The top of a portable drive unit carries its switches and sockets. Positions are from the lid's front edge, and left (-) or right (+) of its centre line, in mm.

- It covers a case 82 wide and 141 long and reaches 2 past each end bulkhead. Bulkheads lie under it at 5, 45 and 140, with M3 threads at ±22.
- Emergency stop at (68, -17): 16 mm thread, head 29 across.
- Rocker switch at (122, -17): cut-out 28.5 across the case by 22 along it. It snaps into panels of 0.8 to 3 mm.
- Button socket at (72, +14), 6 mm thread; charge socket at (114, +14), 8 mm thread.
- A slap on the stop may reach 100 N.
- It comes off for service with its controls attached.
- 20 units a year.

The rocker switch snaps into 3 mm at most, and the slap on the stop asks for as much thickness as possible, so the lid is 3 mm. Acrylic sold as 3 mm can be some tenths thicker, and then the snaps don't catch. So the sheet is measured, and only 2.8 to 3.0 mm is cut.

The stop stands 23 mm from the middle bulkhead, in a span of 95 mm. A 100 N slap bends the lid there by 100 x 23 x 72 / 95 = 1,740 N mm. Across the two holes about 60 mm of width is left, with a section modulus of 90 mm³, so the stress is about 19 MPa. At the edge of the stop's hole it rises up to 1.8 times, to 35 MPa, or 40 MPa in a 2.8 mm sheet. Acrylic breaks at about 70 MPa, so it stands that, and the side walls also help.

One laser cut makes the 82 x 145 mm outline and all openings. The round ones are 0.2 mm over their threads. The switch's opening is 28.7 x 22 mm, with 0.2 mm of ease between its snaps. Six 3.4 mm holes fix the lid to the bulkheads.

CAD program (build123d, mm):

```python
"""Lid. x runs across from its centre line, y back from the front bulkhead's outer face, 2 behind the lid's front edge, and z up from its underside."""

from build123d import *

INNER_WIDTH = 76
CASE_LENGTH = 141
EAVES = 2  # the lid stands past the end bulkheads, for an edge round its screws
SKIN_T, BULKHEAD_T = 3, 6
BAY = 34  # between the front and the middle bulkhead
DECK_Y = BULKHEAD_T + BAY
BULKHEAD_Y = (BULKHEAD_T / 2, DECK_Y + BULKHEAD_T / 2, CASE_LENGTH - BULKHEAD_T / 2)
EDGE_SCREW_X = (-22, 22)
M3_CLEAR = 3.4
STOP_AT, SWITCH_AT, JACK_AT, CHARGE_AT = (-17, 66), (-17, 120), (14, 70), (14, 112)
LID_HOLES = [(STOP_AT, 16.2), (JACK_AT, 6.2), (CHARGE_AT, 8.2)]
ROCKER_SWITCH_CUT_L = 28.5  # cut-out length
ROCKER_SWITCH_CUT_W = 22  # cut-out width
FLAT_SCREWS = [(x, y) for y in BULKHEAD_Y for x in EDGE_SCREW_X]


def flat_outline(holes, slots=()):
    with BuildSketch() as outline:
        with Locations((0, CASE_LENGTH / 2)):
            RectangleRounded(INNER_WIDTH + 2 * SKIN_T, CASE_LENGTH + 2 * EAVES, 1)
        for at, d in [*[(at, M3_CLEAR) for at in FLAT_SCREWS], *holes]:
            with Locations(at):
                Circle(d / 2, mode=Mode.SUBTRACT)
        for at, size in slots:
            with Locations(at):
                RectangleRounded(*size, 0.3, mode=Mode.SUBTRACT)
    return outline.sketch


outline = flat_outline(LID_HOLES, [(SWITCH_AT, (ROCKER_SWITCH_CUT_L + 0.2, ROCKER_SWITCH_CUT_W))])

with BuildPart() as plate:
    extrude(outline, SKIN_T, dir=(0, 0, 1))

result = plate.part
```
